A coloured band is wanted across the back of the pool robot, between the rear shell and the outlet panel above it. It also closes the rear of the chamber through which the pump's water leaves.

All sizes are from the robot's midplane (x), the midpoint between its axles (y, rear positive) and a level 96 mm below the axles (z).

The shell's flat top lies at z = 232, with two 10 mm holes at x = ±32, y = 170. The flat starts at y = 164 and ends at about y = 177.5 in the middle and 171 at x = ±100, where the shell rounds down. Under the holes stand posts with recesses 7.5 wide and 2.5 deep, floors at z = 224, for 3.5 x 13 screws from below. The panel's lower edge is at z = 240. In front, the chamber's wall ends at y = 161. At each end stands a shoulder strip, whose inner face runs from x = ±103.2 at y = 165 to ±102.5 at y = 174. Nothing limits the band to the rear.

Water passes its front at about 1 m/s, which presses with less than 1 N. Expect sun, chlorine and the odd knock. We build 8,000 robots a year, with one band each.

Only 8 mm of height is free, so the trim is a low cap from z = 232.3 to 239.6. That leaves 0.3 mm to the shell's flat and 0.4 mm to the panel. The front wall, which closes the chamber, lies wholly over that flat. The rear wall stands past it, so the gap there is about 2 mm at the wall's inner face and wider outside, and shows from low behind. The trim is 202 mm wide, which leaves at least 1.5 mm to the strips; the front is straight at y = 165 and the back bows out to about y = 183.

ASA keeps its colour in sun, and injection moulding gives the bowed face and the bosses in one shot. The wall is 2.4 mm, since the water's load is negligible, and the underside is open. The sides lean 5 degrees and the top edge is rounded to 1.5 mm.

Two 7.2 mm bosses pass through the shell's holes with 1.3 mm to each side and stand in the posts' recesses. The posts, not the shell, therefore place the trim. The gate sits on a small flat on the front wall, which nobody sees once the panel is on.

CAD program (build123d, mm):

```python
"""Rear trim."""

import math
from functools import cache
from build123d import *

DRAFT, LEAST = 1, 0.6  # usual draft, and that of the bosses, their pilot holes and the gate's flat
PILOT = 3.5
BOSS = 8.6
PILOT_S = 2.9
BOSS_S = 7.2
ARCH_Z = 139
SHELL_TOP = 232
SHELL_NOTCH_Z = 198
POD_Z = 193
TRIM_TOP = 239.6
TRIM_X = 101
GATE_LANDS = {"handle": ((0, -221.3, ARCH_Z + 0.2), (0, -1)), "strip": ((147.1, 56, 233), (1, 0)), "pod": ((166.8, -92, POD_Z), (1, 0)),
              "shell": ((0, 182.5, SHELL_NOTCH_Z + 0.2), (0, 1)), "trim": ((0, 165.2, SHELL_TOP + 0.3), (0, -1)), "panel": ((109.3, 66.5, 240), (1, 0))}
TRIM_BOSS = (32, 170, 224)


def tan(degrees):
    return math.tan(math.radians(degrees))


def both(half):
    """A list of (x, ...) entries, then the same mirrored in x in reverse order: a closed, symmetric run."""
    return [*half, *[(-p[0], *p[1:]) for p in reversed(half) if p[0]]]


def outline(points, grow=0.0, z=0.0, plane=Plane.XY):
    """A closed wire through counter-clockwise corners (u, v) or (u, v, radius), moved outward by grow."""
    corners, edges, ends = [Vector(p[0], p[1], z) for p in points], [], []
    for k, point in enumerate(points):
        a, b = (corners[k] - corners[k - 1]).normalized(), (corners[(k + 1) % len(points)] - corners[k]).normalized()
        turn = math.atan2(a.cross(b).Z, a.dot(b))
        out = Vector(a.Y + b.Y, -a.X - b.X).normalized()
        tip = corners[k] + out * (grow / math.cos(turn / 2))
        r = max(point[2] + math.copysign(1, turn) * grow, 0.3) if len(point) > 2 and point[2] else 0
        run = r * abs(math.tan(turn / 2))
        ends.append((tip - a * run, tip - out * math.copysign(r / math.cos(turn / 2) - r, turn), tip + b * run, r))
    for k, (start, middle, end, r) in enumerate(ends):
        if r:
            edges.append(Edge.make_three_point_arc(start, middle, end))
        edges.append(Edge.make_line(end, ends[(k + 1) % len(ends)][0]))
    return Wire(edges).transform_shape(plane.reverse_transform)


def prism(points, start, end, draft=DRAFT, grow=0.0, plane=Plane.XY):
    """That outline from start to end along the plane's normal, narrowing toward end by draft."""
    return Solid.make_loft([outline(points, grow, start, plane), outline(points, grow - abs(end - start) * tan(draft), end, plane)], ruled=True)


def rod(d, start, end, x=0, y=0, draft=0, plane=Plane.XY):
    """A cylinder of diameter d at start, narrowing toward end by draft."""
    at = Plane(plane.from_local_coords((x, y, start)), z_dir=plane.z_dir * math.copysign(1, end - start))
    return Solid.make_cone(d / 2, d / 2 - abs(end - start) * tan(draft), abs(end - start), at) if draft else Solid.make_cylinder(d / 2, abs(end - start), at)


def block(x0, x1, y0, y1, z0, z1):
    return Solid.make_box(abs(x1 - x0), abs(y1 - y0), abs(z1 - z0), Plane((min(x0, x1), min(y0, y1), min(z0, z1))))


def tubes(bosses, d=BOSS, pilot=PILOT):
    """Screw bosses that rise from (x, y, z) into the trim above them."""
    return [rod(d, z, z + 32, x, y, -LEAST) - rod(pilot, z - 1, z + 33, x, y, LEAST) for x, y, z in bosses]


def gate_land(name):
    at, (x, y) = GATE_LANDS[name]
    return Plane(at, z_dir=(x, y, tan(LEAST)))


def hollow(rooms, bosses):
    """Takes the rooms out of the part that is being built, and leaves its bosses standing."""
    for room in rooms:
        add(room.cut(*bosses), mode=Mode.SUBTRACT)


@cache
def trim_body(inset):
    plan = [(-TRIM_X, 165), (TRIM_X, 165), (TRIM_X, 177, 3.5), (0, 186, 700), (-TRIM_X, 177, 3.5)]
    body = prism(plan, 222, TRIM_TOP - inset, 5, 0.9 - inset)
    return body if inset else body.fillet(1.5, body.edges().group_by(Axis.Z)[-1])


def trim_under(lift=0.0):
    return block(-150, 150, 120, 230, 190, SHELL_TOP + 0.3 + lift)


with BuildPart() as trim:
    add(trim_body(0))
    hollow([trim_body(2.4), trim_under()], tubes(both([TRIM_BOSS]), BOSS_S, PILOT_S))
    split(bisect_by=gate_land("trim"), keep=Keep.BOTTOM)

result = trim.part
```
